- The bar swings a patient's hand: it is bolted to a powered disc and carries a bracket that slides freely along it.
- Datum: the swing axis, with x toward the fingers.
- Disc: 58.5 mm across, with a seat 20.06 mm wide and 5 mm deep right across it. Two M4 screws come up through it at x = ±12.5. A countersunk M4 screw goes down through the bar on the axis.
- Bracket: its bush has an opening of 20.1 x 5.1 mm and is 26 mm long. Its middle travels from x = 42.5 to 116.5 mm.
- A 3 mm stop screw in the bracket reaches 1.6 mm up into the bar from below and must end that travel.
- Worst load: 91 N sideways, 69 mm above the bar's middle.
- Near skin and cloth. Make 400 a year.

Disc and bush both call for a section of 20 x 5 mm. The offset load twists it: 91 x 69 = 6.3 N m, which gives about 60 MPa of shear where the groove thins the bar. 6061 carries that easily, and anodising gives the bush a hard surface to run on.

A groove 5 mm wide and 2 mm deep in the underside takes the stop screw. It runs from x = 41 to 118 mm, so a 3 mm screw stops at 42.5 and 116.5 mm. The bar reaches 130.5 mm. At full travel the bush ends at about 130 mm, so practically all of it is still on the bar.

The front corners have a radius of 4 mm for the sake of skin and sleeves. The other end follows the disc's edge. Left square, the edges along the top and the underside would be sharp enough to cut skin or snag a sleeve, so both faces have a 0.5 mm chamfer all round. It is cut, and the groove's rim deburred, ahead of anodising. The underside and both edges are milled in one set-up, which keeps the sliding faces true to each other.

The part in CadQuery (millimetres):

```python
"""Drive bar. The swing axis is the z axis and the underside lies at z = 0. The fingers are toward -x here, so the brief's x changes sign."""

import math

import cadquery as cq

DISC_D = 58.5
BAR_W, BAR_T, BAR_REACH, BAR_CORNER = 20, 5, 130.5, 4
BAR_EDGE = 0.5  # chamfer round the top and the underside, for skin and sleeves
BAR_SCREWS = 25
GROOVE_W, GROOVE_DEPTH, GROOVE_X = 5, 2, (-118, -41)
CLEARANCE = {2: 2.4, 2.5: 2.9, 3: 3.4, 4: 4.5}


def head_r(d):
    """Of an ISO 10642 screw."""
    return 1.12 * d


arc_x = math.sqrt((DISC_D / 2) ** 2 - (BAR_W / 2) ** 2)

bar = (
    cq.Workplane("XY")
    .moveTo(arc_x, -BAR_W / 2)
    .threePointArc((DISC_D / 2, 0), (arc_x, BAR_W / 2))
    .lineTo(-BAR_REACH, BAR_W / 2)
    .lineTo(-BAR_REACH, -BAR_W / 2)
    .close()
    .extrude(BAR_T)
    .edges("|Z and <X")
    .fillet(BAR_CORNER)
    .faces("|Z")
    .edges()
    .chamfer(BAR_EDGE)
)

groove = (
    cq.Workplane("XY")
    .center(sum(GROOVE_X) / 2, 0)
    .slot2D(GROOVE_X[1] - GROOVE_X[0], GROOVE_W)
    .extrude(GROOVE_DEPTH)
)

result = (
    bar.cut(groove)
    .faces(">Z")
    .workplane(origin=(0, 0, BAR_T))
    .cskHole(CLEARANCE[4], 2 * head_r(4), 90)
    .rarray(BAR_SCREWS, 1, 2, 1)
    .hole(4)
)
```
